Skeleton of a vacuum chamber's lid. Origin: window centre, at the underside of the lid plate; x right, y rear, z up, in mm.

- Window: 428 across, z 7.5 to 19.5, in a 432 rubber collar; retain it under a 3 mm foam ring with the lid open at 65°, and leave the middle 356 clear
- Lid plate: top at z 3; M3 screws at (±210, −124), (±220, 91), (0, −232), (0, 223)
- Hinges: 6 mm pins, 40 grip, at x ±141, y 225, z 13, each through a knuckle and spacers 24.2 wide
- Latch loops at (±159, −222), gas spring lug at (199, 165): each two M3 × 25 cap screws from above, 13 apart in y, reaching 6 below the plate
- Gas spring: 310 N upwards
- Shell over it: 469.8 × 479.8 inside, from y −245.4 to 234.4, 23.4 high, with a 444 opening
- 300 a year

The gas spring pushes outside the right hinge, which therefore takes 310 × (199 + 141) / 282 = 374 N before the lid's weight. Ring, hinge forks and screw seats must act as one piece. I cast them in A356, since a sand pattern is cheap enough for 300 a year, and machine the seats.

The ring's 434 mm bore leaves 1 mm round the window's collar. A lip 4.5 mm thick reaches in to 388 mm and covers the glass edge by 20 mm.

Ribs 13 mm wide tie hinges, loops and lug to the ring. At each hinge they are cut to two cheeks of 7.85 mm, and the pin presses on them with 374 / (2 × 7.85 × 6) = 4 MPa.

The cap screws sit at z 19, which gives their 6 mm reach. Their heads end at 22 mm, under the shell.

The outer walls have 2° of draft. The lip's top steps down outside 441 mm, so that the shell's edge lies on it.

The model, in build123d:

```python
"""Lid frame. The window's centre is at y 42 here, not at y 0."""

from math import atan2, degrees
from build123d import *

BACK = 280
AXIS_Y = 42
MOUTH_R = 195
LID_Z = 200
LID_H = 26
LID_PLATE = 3
SHELL = 2.6
SHELL_HOLE_R = 222
FRAME_R, FRAME_BORE, FRAME_Z, FRAME_DRAFT, LOOP_SEAT, FORK_R, RIB = 231.5, 217, 21.5, 2, 19, 4.5, (13, 90)
FRAME_SCREWS = [(s * x, y) for s in (1, -1) for x, y in ((210, -82), (220, 133))] + [(0, -190), (0, 265)]
HINGE_X = (141, -141)
HINGE_Y = 267
HINGE_Z = 213
NOTCH = 24.3
NOTCH_Y = 254
HINGE_W = 40
STRIKER_X = (159, -159)
STRIKER_Y = -180
LOOP_SCREWS = (-6.5, 6.5)
STRUT_X = 199
STRUT_Y = 207
PIN_D = 6
PITCH = {3: 0.5, 4: 0.7, 5: 0.8, 6: 1, 10: 1.5}
DOWN = (Align.CENTER, Align.CENTER, Align.MAX)
CUT, FLIP = Mode.SUBTRACT, Rot(180, 0, 0)


def level(points, z, turn=Location(), frame=Location()):
    return [frame * Pos(x, y, z) * turn for x, y in points]


AXIS = Pos(0, AXIS_Y, 0)
LOOPS = [(x, STRIKER_Y) for x in STRIKER_X] + [(STRUT_X, STRUT_Y)]
LOOP_HOLES = [(x, y + dy) for x, y in LOOPS for dy in LOOP_SCREWS]
FORK_NOTCHES = [x + k * (HINGE_W + NOTCH) / 2 for x in HINGE_X for k in (-1, 0, 1)]
RIBS = [(x + dx, HINGE_Y - 38.5) for x in HINGE_X for dx in (-16, 16)] + [(x, STRIKER_Y + 32) for x in STRIKER_X] + [(STRUT_X, STRUT_Y - 32)]
FRAME_LIP = [(MOUTH_R - 1, FRAME_Z), (FRAME_R, FRAME_Z), (FRAME_R - 3, LID_H - SHELL), (SHELL_HOLE_R - 1.5, LID_H - SHELL, 2), (SHELL_HOLE_R - 3, LID_H), (MOUTH_R, LID_H, 2)]
FRAME_ROOM = [(FRAME_BORE, FRAME_Z, 3), (FRAME_BORE + 0.8, -2)]


def outline(points):
    """A polygon; a third number rounds that corner."""
    with BuildSketch() as sketch:
        Polygon(*[p[:2] for p in points], align=None)
        for x, y, r in (p for p in points if len(p) == 3):
            fillet(sketch.vertices().sort_by_distance((x, y, 0))[0], r)
    return sketch.sketch


def turned(profile, solid=False):
    with BuildPart() as part:
        with BuildSketch(Plane.XZ):
            add(outline([(0, profile[0][1]), *profile, (0, profile[-1][1])] if solid else profile))
        revolve()
    return part.part


def tapped(d, depth):
    """The room of a blind tapped hole, which is drilled two pitches deeper."""
    with BuildPart() as part:
        Cylinder(d / 2, depth, align=DOWN)
        Cylinder((d - PITCH[d]) / 2, depth + 2 * PITCH[d], align=DOWN)
    return part.part


def frame_casting(stock=0):
    """A ring with a lip over the glass, and ribs to hinges, strikers, strut and screws."""
    with BuildPart() as part:
        with BuildSketch(Plane.XY.offset(FRAME_Z)) as sketch:
            with Locations((0, AXIS_Y)):
                Circle(FRAME_R)
            with Locations(FRAME_SCREWS[4]):
                Circle(8)
            with Locations(*[Pos(x, y) * Rot(0, 0, degrees(atan2(y - AXIS_Y, x))) * Pos(-15, 0) for x, y in FRAME_SCREWS[:4]]):
                SlotCenterToCenter(30, RIB[0])
            with Locations(*RIBS):
                RectangleRounded(*RIB, 2)
            fillet([v for v in sketch.vertices() if abs((Vector(v) - Vector(0, AXIS_Y)).length - FRAME_R) < 0.01], 5)
        extrude(amount=LID_PLATE - stock - FRAME_Z)
        draft([f for f in part.faces() if abs(f.normal_at().Z) < 0.1], -Plane.XY.offset(FRAME_Z), FRAME_DRAFT)
        with Locations(AXIS):
            add(turned(FRAME_ROOM, solid=True), mode=CUT)
            add(turned(FRAME_LIP))
    return part.part


with BuildPart() as part:
    add(frame_casting())
    with BuildSketch(), Locations(*[(x, BACK) for x in FORK_NOTCHES]):
        RectangleRounded(NOTCH, 2 * (BACK - NOTCH_Y), FORK_R)  # frees the cheeks of the hinge forks
    extrude(amount=LID_H, mode=CUT)
    with Locations(*[Pos(x, HINGE_Y, HINGE_Z - LID_Z) * Rot(0, 90, 0) for x in HINGE_X]):
        Hole(PIN_D / 2, HINGE_W)
    with Locations(*level(LOOP_HOLES, FRAME_Z)):
        CounterBoreHole(1.7, 3.25, FRAME_Z - LOOP_SEAT)
    with Locations(*level(FRAME_SCREWS, LID_PLATE, FLIP)):
        add(tapped(3, 10), mode=CUT)

result = part.part
```
